Before a label goes into a pot, firm soil is opened by a rod driven straight down by an air cylinder. Heights are from the lower face of the rod's guide.

- Push 70 N, stroke 80 mm, up to 5,000 strokes an hour, in wet soil with grit.
- The soil resists at up to 1.2 MPa.
- Two plastic bushes for a 12 mm shaft guide it, one at each end of the guide. The upper one's flange ends at 106 mm.
- The cylinder's coupling has an M6 stud 10 mm long, with its shoulder at 214 mm when up.
- At rest nothing may stick out of the guide.
- It must be possible to hold the rod while the coupling is tightened.
- 25 a year.

With only 70 N to spend, the area that enters the soil decides whether the rod goes in. Over the full 12 mm the push is only 0.6 MPa, half of what the firmest soil resists with: it would take 1.2 x 113 = 136 N. So the lower 96 mm are only 6 mm across. There the push is 70 / 28 = 2.5 MPa, which leaves 36 N for friction along the sides; the depth reached in the firmest soil must still be tested. A 3 mm long cone joins the tip to the shank, as a square step would weaken the hard rod and scrape the upper bush. At rest the shank still sits 7 mm deep in that bush.

I ask two things of the bracket's designer. The lower bush must be one for a 6 mm shaft with the same outside, turned from POM and pressed in after the rod. At the bottom of the stroke the cone is still 2 mm above it. And the guide needs a 4 mm vent hole from the side, 52 mm up, between the bushes. The shank comes down there like a piston: shut in, the air would be squeezed to a third and push back with 0.2 x 85 = 17 N, about half of what is left for friction.

The shank is 12 mm across to suit the upper bush. The whole rod is 214 mm long, so its end rests level with the guide's lower face. An M6 thread, 12 mm deep, takes the coupling's stud.

A 4 mm cross hole for a tommy bar lies 23 mm below the top. At the bottom of the stroke it stays 3 mm above the upper bush, so its edges never cut the plastic.

I turn it from 420 stainless. Soft, it would rust in wet soil, so the whole rod is hardened to about 50 HRC, then ground and polished. That also guards the point, and the rod where it slides in the bushes, against grit.

The part in CadQuery (millimetres):

```python
"""Punch. Its top end lies on z = 0 and its point is down; when it is up, the guide's lower face is at z = -214."""

import cadquery as cq

PUNCH_D = 12
PUNCH_L = 214
PUNCH_TIP, PUNCH_TIP_L = 6, 96  # slim enough for firm soil, and so long that the cone stays 2 above the lower bush
PUNCH_BAR_HOLE, PUNCH_BAR_Z = 4, -23  # for a tommy bar
BREAK = 0.5  # lead-in on turned ends
PITCH = {3: 0.5, 4: 0.7, 5: 0.8, 6: 1, 8: 1.25, 10: 1.5, 16: 1.5}
PUNCH_THREAD, PUNCH_THREAD_L = 6, 12


def core_depth(d, depth):
    """How deep the tap drill goes under a blind thread."""
    return depth + 3 * PITCH[d]


def turned(profile):
    """A round piece from its half section, as (radius, z)."""
    return cq.Workplane("XZ").polyline(profile).close().revolve(360, (0, 0), (0, 1))


def cross_hole(size, z, d):
    """A hole along x through both walls of a tube, or through a shaft."""
    return cq.Workplane("YZ", origin=(0, 0, z)).circle(d / 2).extrude(size, both=True)


r, tip = PUNCH_D / 2, PUNCH_TIP / 2
cone = PUNCH_TIP_L - PUNCH_L  # its lower end; it widens at 45 degrees

top = cq.Workplane("XY")

result = (
    turned([(0, -PUNCH_L), (tip - BREAK, -PUNCH_L), (tip, BREAK - PUNCH_L), (tip, cone), (r, cone + r - tip), (r, -BREAK), (r - BREAK, 0), (0, 0)])
    .copyWorkplane(top)
    .circle(PUNCH_THREAD / 2)
    .cutBlind(-PUNCH_THREAD_L)
    .copyWorkplane(top)
    .circle((PUNCH_THREAD - PITCH[PUNCH_THREAD]) / 2)
    .cutBlind(-core_depth(PUNCH_THREAD, PUNCH_THREAD_L))
    .cut(cross_hole(PUNCH_D, PUNCH_BAR_Z, PUNCH_BAR_HOLE))
)
```
